Signal lamps at both ends of a warehouse robot throw coloured light on the floor. Each lamp is a bare circuit board, 120 x 26 mm, on a sloping bracket that is 124 mm wide. Cover it, so that fingers and cleaning cloths stay off the LEDs and the colours still come through.

Two M3 screws, 110 mm apart on the board's long centre line, hold the whole stack. They pass through 5 mm spacers of 6 mm diameter, which stand on the board, and your part goes on top of those. Somebody may push on its middle with 20 N, and it must then stay 1.5 mm off the board. Light has to leave over the board's whole face. 1,000 a year, two to a robot.

The cover only has to be clear, flat and stiff enough between two screws. Clear acrylic sheet suits that: it passes all colours, and a laser leaves its edges clean, with no mould to pay for.

Its outline repeats the board's, 120 x 26 mm with 3 mm corners, so it shades nothing and stays inside the bracket's width.

The push sets the thickness. With 20 N in the middle of a 110 mm span, 3 mm sheet bends by 20 x 110³ / (48 x 3,000 x 58.5) = 3.2 mm, which leaves 1.8 of the 5 mm gap. In 2 mm it would bend by 11 mm and lie on the LEDs.

The two holes are 3.4 mm, which leaves the M3 screws loose, so they don't wedge the brittle edge.

CAD program (CadQuery, mm):

```python
"""Lens."""

import cadquery as cq

CLEAR = {3: 3.4, 4: 4.5, 5: 5.5, 6: 6.6}  # clearance holes
LAMP_BOARD = (120, 26)
LAMP_HOLES = 110
LENS_T = 3


def both(points):
    """The points, and the same turned half round."""
    return list(points) + [(-x, -y) for x, y in points]


size = LAMP_BOARD
holes = both([(LAMP_HOLES / 2, 0)])
t = LENS_T
hole = CLEAR[3]

plate = cq.Workplane("XY").rect(*size).extrude(t).edges("|Z").fillet(3)
cutters = cq.Workplane("XY").pushPoints(holes).circle(hole / 2).extrude(t)

result = plate.cut(cutters)
```
